The uppermost tube of a light stand's column carries the lamp's fitting. Depths are from its upper end, heights from its lower end.

- The fitting has a 19.6 mm shank, 25 mm long, inside the tube, and a flange that sits on its end. Two 4 mm pins enter at right angles to each other, at depths of 6.5 and 12 mm, each through one wall. The pins must end below the outer surface.
- The tube slides in a collar with a 22.35 mm bore. Fully down, the flange lands on the collar, 15.5 mm above the mouth of the next tube, whose bore is clear for 775 mm.
- Two half-round guides, 35 mm long, have 5.7 mm pegs that enter from opposite sides at a height of 15 mm. They stop at that tube's mouth at full height.
- Travel of 600 mm or more.
- 80 N along it; 4 N m of bending at the collar.
- 10,000 a year, black.

Drawn 6061-T6 tube of 22.2 mm slides in the collar with 0.15 mm of play. Nothing runs inside it, so the shank alone sets the bore. A 1.2 mm wall leaves 19.8 mm, which is 0.2 mm over the shank, and gives sunk pins more metal to bear on than a thinner wall.

The length is 780 mm. Fully down, the lower end lies 764.5 mm below the next tube's mouth, inside the clear bore. The travel is 780 - 35 - 15.5 = 729.5 mm.

Two opposite 6 mm holes take the guides' pegs. They make the weakest section, and even the full 4 N m there gives only about 16 MPa. The two 4 mm pin holes pass through one wall each, which leaves the far side whole.

The tube is sawn, drilled in a jig and anodised black. The jig leaves the pin holes a little under size; they are reamed to 4 mm with the shank in place, so that they line up with the shank's holes.

The part in FreeCAD (millimetres):

```python
"""Top riser."""

import FreeCAD as App
import Part
from FreeCAD import Vector

TOP_D = 22.2
TOP_L = 780
TOP_WALL = 1.2
PIN_D, PINS = 4, [(6.5, 90), (12, 0)]  # depth under the flange, direction
PEG_Z = 15
PEG_HOLE = 6
MIDDLE_HOLES = [(PEG_HOLE, PEG_Z, 90, 2)]
TOP_HOLES = MIDDLE_HOLES + [(PIN_D, TOP_L - depth, turn, 1) for depth, turn in PINS]

d = TOP_D
wall = TOP_WALL
length = TOP_L
holes = TOP_HOLES

piece = Part.makeCylinder(d / 2, length).cut(Part.makeCylinder(d / 2 - wall, length))

for hole, z, turn, through in holes:
    start = -d if through == 2 else 0
    drill = Part.makeCylinder(hole / 2, d - start, Vector(start, 0, z), Vector(1, 0, 0))
    drill.rotate(Vector(0, 0, 0), Vector(0, 0, 1), turn)
    piece = piece.cut(drill)

result = piece
Part.show(result)
```
